A pallet truck's fork is a steel channel, open below: 180 wide, 60 deep, 6 thick, with inside bends of 14 and a section modulus of 11,300 mm³. With the load off centre it carries 8.7 kN spread over a 1,200 pallet, so the moment at its heel is 5.2 kN m, and it needs stiffening from within, by two pieces per fork, 800 a year. When lowered, the channel drops over a fixed leg 100 wide that leaves 4 below its top, and from 370 ahead of the heel the leg is 130 wide; the fork's root plate is 68 behind the heel, and nothing may hang below the channel.

Alone, the channel would see 5.2 kN m / 11,300 mm³ = 460 MPa at the heel, above the yield of S355. The only free room is the strip between leg and flange. A rib 15 thick stands there on each side, 5 from the leg, with its outer face where the channel's bend begins.

Each rib fills the depth under the top, 54 mm. Two of them raise the modulus to 32,300 mm³, and the stress at the heel falls to 161 MPa.

They run from the root plate to 360 ahead of the heel, 10 short of the wider part of the leg. There the moment is down to 2.55 kN m, and the bare channel bears 226 MPa. Over the last 100 the rib tapers to 20 high, so that the stiffness doesn't end in one step. Laser-cut S355 plate welds well to the fork.

CAD program (CadQuery, mm):

```python
"""Fork rib. x runs toward the fork's tip, with the heel at x = 270; y is the height above the floor with the fork lowered."""

import cadquery as cq

GROUND = 30  # ground clearance
EDGE_BREAK = 0.3  # on the cut edges of large pieces that a hand meets; it is brushed on by hand before coating
FORK_TOP = 90
FORK_T = 6
BACK_X = 190
BACK_T = 12
CARRIAGE_Z = (GROUND, 590, 670)
RIB_T = 15
RIB_END = 630
ROOT_X = BACK_X + BACK_T

low, under = CARRIAGE_Z[0], FORK_TOP - FORK_T
plate = (
    cq.Workplane("XY")
    .polyline([(ROOT_X, low), (RIB_END - 100, low), (RIB_END, under - 20), (RIB_END, under), (ROOT_X, under)])
    .close()
    .extrude(RIB_T)
    .faces("|Z")
    .edges()
    .chamfer(EDGE_BREAK)
)

result = plate
```
